Coolant for a whole rack enters its manifold through one hose connection on a round foot, 34 mm across.

Requirements:
- Enter a 20 mm socket bored square to the foot's axis, with its floor 11 mm from that axis, and be welded there by hand.
- Accept an SAE J514 37° swivel nut, 7/8-14 UNF.
- Offer a hold for a second spanner while the nut is tightened, so that the weld isn't twisted.
- Keep the spanner hold within 26 mm of the foot's underside; the socket's axis is 13.5 mm above it.
- Pass 10 l/min of water with glycol at no more than 1.6 m/s.
- Stand 18 bar proof and 65 °C, in a loop with copper parts.
- 500 a year.

One piece turned from 316 hexagon bar does all three jobs: weld neck, spanner hold and flare end.

The bore is 12.3 mm, so 10 l/min runs at 1.4 m/s. It leaves 0.7 mm of metal at the flare's 13.7 mm tip, so there is little room to open it further.

The neck is 19.9 mm across and slips into the 20 mm socket until it meets the floor. It is 14 mm long. At most 6 mm of that is inside the round foot, and the remaining 8 mm or more keeps the hexagon away from the weld, so a torch can get round.

The hexagon is 24 mm across flats and 7 mm long. With a flat uppermost it reaches 25.5 mm above the foot's underside. Beyond it come a 3 mm relief, the thread, and the 37° cone on which the hose seals.

The part in FreeCAD (millimetres):

```python
"""Supply stub. Its z runs outward along the socket's axis, from the socket's floor."""

import FreeCAD as App
import Part
from FreeCAD import Vector
from math import cos, radians, sin, tan

WELD_PLAY = 0.1
EDGE = 0.3
JIC10 = 22.23, 25.4 / 14, 12.3, 13.7, 19.6, 6.8, 19.3, 24  # supply, 7/8-14 UNF
FLARE_ANGLE, FLARE_RELIEF, STUB_HEX_Z, FLARE_Z = 37, 3, 14, 21
HOSE_SOCKET = 20


def slope(angle):
    return tan(radians(angle))


def disc(d, z, bevel):
    return [(d, z - bevel), (d - 2 * bevel, z)]


def lead_in(d, z, bevel):
    return [(d - 2 * bevel, z), (d, z + bevel)]


def hex_skin(flats, low, high):
    return [(flats - 0.2, low), (1.2 * flats, low + flats / 25), (1.2 * flats, high - flats / 25), (flats - 0.2, high)]


def flare(size):
    thread, _, _, tip, base, plain, length, _ = size
    end, depth = FLARE_Z + length, (thread - base) / 2
    return [(base, FLARE_Z), *lead_in(thread, FLARE_Z + FLARE_RELIEF, depth), *disc(thread, end - plain, depth),
            (base, end - (base - tip) / 2 / slope(FLARE_ANGLE)), (tip, end)]


STUB_NECK = [*lead_in(HOSE_SOCKET - WELD_PLAY, 0, EDGE), (HOSE_SOCKET - WELD_PLAY, STUB_HEX_Z)]


def section(*outline):
    """Half section of a turned piece."""
    points = [Vector(d / 2, 0, z) for d, z in outline]
    return Part.Face(Part.makePolygon(points + points[:1]))


def hexagon(flats, z):
    r = flats / 2 / cos(radians(30))
    points = [Vector(r * cos(radians(a)), r * sin(radians(a)), z) for a in range(0, 360, 60)]
    return Part.Face(Part.makePolygon(points + points[:1]))


size = JIC10

_, _, bore, *_, length, flats = size
end = FLARE_Z + length
turned = section(
    (bore, 0), *STUB_NECK, *hex_skin(flats, STUB_HEX_Z, FLARE_Z), *flare(size), (bore, end)
).revolve(Vector(0, 0, 0), Vector(0, 0, 1), 360)
stub = turned.common(hexagon(flats, 0).extrude(Vector(0, 0, end)))

result = stub
Part.show(result)
```
